Upper plate of a hospital robot's chassis. Datum: its centre, x lengthwise.
- Lies on 25.4 mm tube rails centred on x = ±195, y = ±295, x = ±312 and, at the ends, y = ±177. M5 threads in them at (±195, 0 and ±170), (±110, ±295) and (±312, ±90).
- Holds the tops of four suspension rods at (±106, ±240), in blocks with 14 mm spigots. Their lower seats are in the base plate, and the rods must be parallel. Springs push each up with up to 230 N.
- Four M8 deck posts, 22 mm across, at (±250, ±200), up to 550 N each.
- Scanner brackets, M4 at x = ±272 and ±290, y = ±24.
- End covers rest on it from x = ±322 and y = ±215 outward.
- Tyres 45 mm wide at (0, ±250) may rise through it.
- Leads pass on the centre line, at (255, 102), (140, 274) and the points opposite.
- 60 a year, indoors.

Everything here meets in one plane, so a flat plate serves: 6061-T6, 4.76 mm, laser-cut and anodised.

The rods' parallelism matters most. The four 14 mm seats are reamed in the same jig as those of the base plate, not left as cut.

The deck posts stand 10.3 mm outside the rails' edges. If only the post's own 22 mm width resisted, 550 × 10.3 / (22 × 4.76² / 6) = 68 MPa, far below yield.

The outline is a cross. The middle reaches the outer faces of the side rails, 307.7 mm out. The ends stop at x = ±333 and y = ±232, which leaves 11 and 17 mm for the end covers to rest on.

Two 80 × 56 mm windows let a tyre through when its rubber stops are squeezed. The cable slots, 64 × 220 and 30 × 112 mm, have 12 mm corners to take edge grommets.

The model, in CadQuery:

```python
"""Top plate."""

import cadquery as cq

T_PLATE = 4.76
CLEAR = {3: 3.4, 4: 4.5, 5: 5.5, 6: 6.6, 8: 9, 12: 13}  # clearance holes
CLINCH = {3: 4.2, 4: 5.4, 5: 6.4, 8: 10.5}  # holes for self-clinching nuts


def four(x, y):
    return [(x, y), (x, -y), (-x, -y), (-x, y)]


def opposite(points):
    """The points, then their twins half a turn round the middle."""
    return [*points, *[(-x, -y) for x, y in points]]


TUBE = 25.4
SIDE_RAIL_Y = 295
CROSS_RAIL_X = 195
END_RAIL_X = 312
SIDE_RAIL_L = 2 * CROSS_RAIL_X + TUBE
TOP_END_X, TOP_END_Y, END_SCREW_Y = 333, 232, 90
POSTS = four(250, 200)
WHEEL_WINDOW = (80, 56)  # in the top plate, for a wheel that squeezes its bump stops
PANEL_SCREW_X = 110
TRACK = 500
GUIDE_X = 106
GUIDE_Y = 240
BLOCK_SEAT = 14
GUIDES = opposite([(GUIDE_X, GUIDE_Y), (-GUIDE_X, GUIDE_Y)])
SCANNER_X = 366
BRACKET_HOLES = [(x, y) for x in (-94, -76) for y in (-24, 24)]
BRACKET_SCREWS = opposite([(SCANNER_X + x, y) for x, y in BRACKET_HOLES])
TRAY_SCREW_Y = (-170, 0, 170)
TRAY_SCREWS = [(x, y) for x in (CROSS_RAIL_X, -CROSS_RAIL_X) for y in TRAY_SCREW_Y]
MID_SLOT, END_SLOT, END_SLOT_AT, GROMMET_D = (64, 220), (30, 112), (255, 102), 14  # cable ways
SONAR_WAY = (140, 274)
GROMMETS = opposite([SONAR_WAY])


def rounded(points, size, radius):
    """Plate-thick blocks with rounded corners, centred on the points."""
    return cq.Workplane("XY").pushPoints(points).rect(*size).extrude(T_PLATE).edges("|Z").fillet(radius)


x, y = SIDE_RAIL_L / 2, SIDE_RAIL_Y + TUBE / 2

plate = (
    rounded([(0, 0)], (2 * TOP_END_X, 2 * TOP_END_Y), 10)
    .union(rounded([(0, 0)], (2 * x, 2 * y), 5))
    .edges("|Z")
    .filter(lambda e: abs(abs(e.Center().x) - x) < 0.01 and abs(abs(e.Center().y) - TOP_END_Y) < 0.01)
    .fillet(10)
    .cut(rounded([(0, 0)], MID_SLOT, 12))
    .cut(rounded(opposite([END_SLOT_AT]), END_SLOT, 12))
    .cut(rounded(opposite([(0, TRACK / 2)]), WHEEL_WINDOW, 8))
)

result = (
    plate.faces(">Z")
    .workplane(origin=(0, 0, T_PLATE))
    .pushPoints(GROMMETS)
    .hole(GROMMET_D)
    .pushPoints(GUIDES)
    .hole(BLOCK_SEAT)
    .pushPoints(POSTS)
    .hole(CLEAR[8])
    .pushPoints(BRACKET_SCREWS)
    .hole(CLINCH[4])
    .pushPoints(TRAY_SCREWS + four(PANEL_SCREW_X, SIDE_RAIL_Y) + four(END_RAIL_X, END_SCREW_Y))
    .hole(CLEAR[5])
)
```
